Each of the two lifting screws in a vehicle's jack stands in a pair of ball bearings sunk into a base plate. The cap keeps the bearings down and is also the lift's lower stop. Heights are from the base plate's top face.

- Bearings 35 mm outside, standing 2 mm proud. Only the outer ring may be touched; the inner ring is 21.4 mm across.
- The 20 mm screw turns through the cap.
- Four M5 threads in the base plate on a 48 mm circle.
- The nut's flange comes down to 49 mm in normal use and must be stopped 2 mm lower, with up to 6 kN.
- Six screw heads of 10 mm diameter hang 6 mm below that flange on a 47 mm circle.
- Free radius round the screw: 46 mm.
- Needed: 600 a year.

Both jobs share one axis, so the cap is one turned piece: a flange 60 mm across and 8 mm thick, with a collar that rises to 47 mm. That height stops the nut 2 mm below its normal travel.

The collar's diameter is set by the screw heads under the nut. Their inner edges lie at a radius of 18.5 mm; a 35 mm collar clears them by 1 mm. The bore of 29 mm passes the screw with 4.5 mm all round and still overlaps the outer bearing ring by 3 mm. A recess 1.6 mm deep takes most of the 2 mm by which the bearings stand proud.

A recess of the full 2 mm would not surely keep the bearings down. Each bearing may be 0.12 mm narrow; the flange would then meet the base plate first and leave the pair up to 0.24 mm loose. At 1.6 mm the cap presses on the outer ring with any pair, and its flange stays 0.16 to 0.4 mm clear of the base plate. The whole cap is 46.6 mm high, so that with bearings of full width the collar ends at 47 mm. With the narrowest pair it ends at 46.76 mm, and the nut stops 2.24 mm below its normal travel. The stop's 6 kN goes straight down from the collar into the outer ring, not into the screws.

At the collar's chamfered top edge 247 mm² remain, so 6 kN gives 24 N/mm². Aluminium 6061-T6 is ample for that and turns quickly from bar. Four 5.5 mm holes for the screws are drilled in a jig. The screws are tightened crosswise to 3 N m, about half of what an M5 screw of class 8.8 takes, because full torque would dish the flange over its gap.

The part in build123d (millimetres):

```python
"""Bearing cap."""

import math
from build123d import *

STROKE = 60
BED_Z = 72
BED_T = 25
BEARING_D = 35
BEARING_W = 11
THRUST_SEAT = 20
CAP_D, CAP_T, CAP_PCD, THRUST_SHOULDER, CAP_COLLAR = 60, 8, 48, 29, 35
BEAM_Z = 216
NUT_FLANGE_T, OVERTRAVEL = 10, 2
CAP_HEIGHT = BEAM_Z - NUT_FLANGE_T - STROKE - OVERTRAVEL - BED_Z - BED_T  # above the base plate: the nut lands here, OVERTRAVEL below its normal travel
CAP_GAP = 0.4  # between flange and base plate with bearings of full width: the cap presses on the outer ring even if each bearing is 0.12 narrow
CLEAR = {3: 3.4, 4: 4.5, 5: 5.5, 6: 6.6, 8: 9, 10: 11}
CUT = Mode.SUBTRACT
LOW = (Align.CENTER, Align.CENTER, Align.MIN)


def moved(points, dx=0, dy=0):
    return [(x + dx, y + dy) for x, y in points]


def circle_of(pcd, count=4, start=45, centre=(0, 0)):
    turns = [math.radians(start + 360 * k / count) for k in range(count)]
    return moved([(pcd / 2 * math.cos(a), pcd / 2 * math.sin(a)) for a in turns], *centre)


def disc(d, z0, z1, points=((0, 0),), mode=Mode.ADD):
    with Locations(*[(x, y, min(z0, z1)) for x, y in points]):
        Cylinder(d / 2, abs(z1 - z0), align=LOW, mode=mode)


def lead_in(builder, rims, size=0.5):
    """Chamfers the round edges given as (diameter, z)."""
    rounds = builder.edges().filter_by(GeomType.CIRCLE)
    chamfer([e for e in rounds if any(abs(2 * e.radius - d) < 0.005 and abs(e.arc_center.Z - z) < 0.005 for d, z in rims)], size)


recess = 2 * BEARING_W - THRUST_SEAT - CAP_GAP
top = CAP_HEIGHT - CAP_GAP  # z = 0 is the flange's underside
with BuildPart() as cap:
    disc(CAP_D, 0, CAP_T)
    disc(CAP_COLLAR, CAP_T, top)
    disc(BEARING_D + 0.1, 0, recess, mode=CUT)
    disc(THRUST_SHOULDER, 0, top, mode=CUT)
    lead_in(cap, [(CAP_D, CAP_T), (CAP_COLLAR, top)])
    disc(CLEAR[5], 0, CAP_T, circle_of(CAP_PCD), CUT)

result = cap.part
```
